- Carries the rotor of a small servo motor and drives the machine directly.
- Stations from the flange face, outwards positive. Output: smooth, 8 h7, to +25, with an M3 thread in its end.
- Front bearing 9 x 24 x 7, from 0 to -7, inner ring 13.8 across; it locates the shaft both ways. The flange leaves a 14 mm opening in front of it.
- Rear bearing 7 x 19 x 6, from -46.5 to -52.5, inner ring 10.8 across; preload pushes it forwards.
- Rotor core and two balance discs, bore 10, together from -14 to -40, fitted from the rear.
- Encoder: hollow shaft with a 1:10 taper, 6.4 mm at -56, drawn on by an M3 screw.
- 60 N sideways at +12.5, 25 N inwards, 0.68 N·m, 8000 rpm. 12,000 a year.

Bending is mild: 60 N × 10 mm at the thinnest loaded section, 7.6 mm, makes 14 MPa. Plain C45 will do, turned from bar and ground on 60 degree centres at both ends, so that all seats run true to each other.

The diameters fall away from an 11.8 mm collar behind the front bearing. Forwards come the 9 mm journal and the 8 mm output; rearwards the 10.02 mm core seat, a 9 mm step, the 7 mm journal and the taper. Each part therefore slides freely up to its own seat.

The collar's front face stops the front bearing and its rear face stops the first balance disc. An 8.6 x 1.1 groove takes a snap ring in front of the bearing. The 9 mm step backs the rear inner ring. Journals are 6 µm over size, for a tight fit on the turning rings. A short 7.6 mm undercut lets the grinding wheel run out behind the output end.

CAD program (FreeCAD, mm):

```python
"""Shaft."""

import math
import FreeCAD as App
import Part
from FreeCAD import Vector

FLANGE_T = 5.5
HOUSING_L = 44.5
SHIELD_T = 6
HOUSING_END = -FLANGE_T - HOUSING_L
SHIELD_END = HOUSING_END - SHIELD_T
LEAD = 0.3  # lead-in chamfers
PRESS = 0.02  # interference of pressed seats
PITCH = {2: 0.4, 2.5: 0.45, 3: 0.5}  # metric coarse threads
PILOT_H = 2.5
FRONT_BEARING = (9, 24, 7, 13.8)  # 609: bore, outside, width, inner ring
REAR_BEARING = (7, 19, 6, 10.8)  # 607
REAR_FLOOR = 2.5
WASHER_H = 1  # the wave washer at work
STACK_FRONT = -17
ROTOR_SHEET_T, ROTOR_SHEETS = 0.5, 40
ROTOR_L = ROTOR_SHEET_T * ROTOR_SHEETS
CORE_SEAT_D = 10
DISC_T = 3
SHAFT_D, SHAFT_L, TIP_CHAMFER = 8, 25, 0.5
UNDERCUT_D, UNDERCUT_L = 7.6, 1.6
JOURNAL_FIT = 0.006  # k5: it widens the inner rings, so the bearings have C3 clearance
SNAP_GROOVE = (8.6, 1.1)
COLLAR_D, STEP_D = 11.8, 9
REAR_JOURNAL_AT = SHIELD_END + REAR_FLOOR + WASHER_H + REAR_BEARING[2]
TAPER = (6.6, 5.8, -54, -62)  # 1:10 encoder seat: diameters and stations
CENTRE_D, CENTRE_MOUTH = 3, 4
CENTRE_THREAD, CENTRE_DRILL = 8, 10  # depths


def slope(angle):
    return math.tan(math.radians(angle))


def turned(points):
    """A closed half section of (radius, z) points, revolved about the z axis."""
    corners = [Vector(r, 0, z) for r, z in points]
    face = Part.Face(Part.makePolygon(corners + corners[:1]))
    return face.revolve(Vector(0, 0, 0), Vector(0, 0, 1), 360)


def blind(d, depth, thread_depth=0):
    """A hole drilled down from z = 0, with its point; with a thread, d is the thread's size."""
    core = d - PITCH[d] if thread_depth else d
    mouth = [(d / 2, 0), (d / 2, -thread_depth)] if thread_depth else []
    return turned([(0, 0), *mouth, (core / 2, -thread_depth), (core / 2, -depth), (0, -depth - 0.3 * core)])


def shaft_front():
    """Half section of the shaft from its tip to the collar."""
    out, cut, journal = SHAFT_D / 2, UNDERCUT_D / 2, (FRONT_BEARING[0] + JOURNAL_FIT) / 2
    groove, wide = SNAP_GROOVE[0] / 2, SNAP_GROOVE[1]
    return [(out - TIP_CHAMFER, SHAFT_L), (out, SHAFT_L - TIP_CHAMFER), (out, PILOT_H + UNDERCUT_L), (cut, PILOT_H + UNDERCUT_L - 0.6), (cut, PILOT_H),
            (journal - LEAD, PILOT_H), (journal, PILOT_H - LEAD), (journal, wide), (groove, wide), (groove, 0), (journal, 0),
            (journal, -FRONT_BEARING[2]), (COLLAR_D / 2, -FRONT_BEARING[2])]


def shaft_rear():
    """Half section of the shaft from its encoder end to the collar."""
    large, small, start, end = TAPER
    journal, seat = (REAR_BEARING[0] + JOURNAL_FIT) / 2, (CORE_SEAT_D + PRESS) / 2
    seat_end = STACK_FRONT - ROTOR_L - DISC_T - 1.5
    return [(small / 2, end), (large / 2, start), (journal, start + 0.6), (journal, REAR_JOURNAL_AT), (STEP_D / 2, REAR_JOURNAL_AT),
            (STEP_D / 2, seat_end), (seat, seat_end + 1), (seat, STACK_FRONT + DISC_T), (COLLAR_D / 2, STACK_FRONT + DISC_T)]


def make_shaft():
    shaft = turned([(0, SHAFT_L), *shaft_front(), *shaft_rear()[::-1], (0, TAPER[3])])
    hole = blind(CENTRE_D, CENTRE_DRILL, CENTRE_THREAD)
    cone_h = (CENTRE_MOUTH - CENTRE_D) / 2 / slope(30)
    cone = Part.makeCone(CENTRE_D / 2, CENTRE_MOUTH / 2, cone_h, Vector(0, 0, -cone_h))  # 60 degree centres
    for z, angle in ((SHAFT_L, 0), (TAPER[3], 180)):
        place = App.Placement(Vector(0, 0, z), App.Rotation(Vector(1, 0, 0), angle))
        for tool in (hole, cone):
            shaft = shaft.cut(tool.transformed(place.toMatrix()))
    return shaft


result = make_shaft()
Part.show(result)
```
